A camera robot's column rises out of a fixed box. The gap round it must be closed against dust and dropped clips, without noise.

- The column is a painted aluminium box, 258 × 192 mm with sharp corners. It moves 500 mm at up to 150 mm/s, many times a day, and its screws are flush.
- The box has a flat aluminium lid. Its opening leaves 2 mm round the column on all sides. The part goes against the lid's underside.
- Room below the lid, measured from the column's faces: 6 mm to a wall at one short side, 88 mm at the other, 22 mm at both long sides.
- On one long side a cable passes through a 16 mm hole in the lid, its centre 14 mm from the column.
- No oil or grease, because presenters brush against the column.
- 60 a year.

Felt rubs quietly on paint, needs no oil and holds the dust it wipes off. A rubber lip would seal better but squeak when dry. So I use a one-piece felt frame, 3 mm thick, cut from sheet and glued under the lid.

The opening is 256.8 × 190.8 mm, which makes the felt press 0.6 mm into the column on every side. That closes the gap, and the drag stays small. The inner corners are cut sharp, like the column's; round ones would bunch up there.

The outside follows the room. At the tight short side the frame reaches 5.5 mm from the column, half a millimetre short of the wall, and still has 3.5 mm to glue on beyond the lid's edge. At the long sides it reaches 6 mm, just to the edge of the cable's hole. The other short side has plenty of room, so there the frame is 12 mm wide outside the column and gets a 10 mm glue face.

The part in CadQuery (millimetres):

```python
"""Wiper, drawn where it sits in the robot: z = 0 is the studio floor, and the lid's underside is at z = 637.

The column (STAGE) fills x = -182 to 76 and y = -96 to 96; the tight short side is the one at -x.
"""

import cadquery as cq

STAGE_X = (-182, 76)
STAGE_HALF = 96
BOX_TOP = 643
LID_T = 6
WIPER_T = 3
WIPER_GRIP = 0.6


def span(x0, x1, y0, y1):
    """A plate of the wiper's thickness, by its limits."""
    return (
        cq.Workplane("XY", origin=((x0 + x1) / 2, (y0 + y1) / 2, BOX_TOP - LID_T - WIPER_T))
        .rect(x1 - x0, y1 - y0)
        .extrude(WIPER_T)
    )


outer = span(STAGE_X[0] - 5.5, STAGE_X[1] + 12, -STAGE_HALF - 6, STAGE_HALF + 6).edges("|Z").fillet(2)
opening = span(
    STAGE_X[0] + WIPER_GRIP, STAGE_X[1] - WIPER_GRIP, -STAGE_HALF + WIPER_GRIP, STAGE_HALF - WIPER_GRIP
)

result = outer.cut(opening)
```
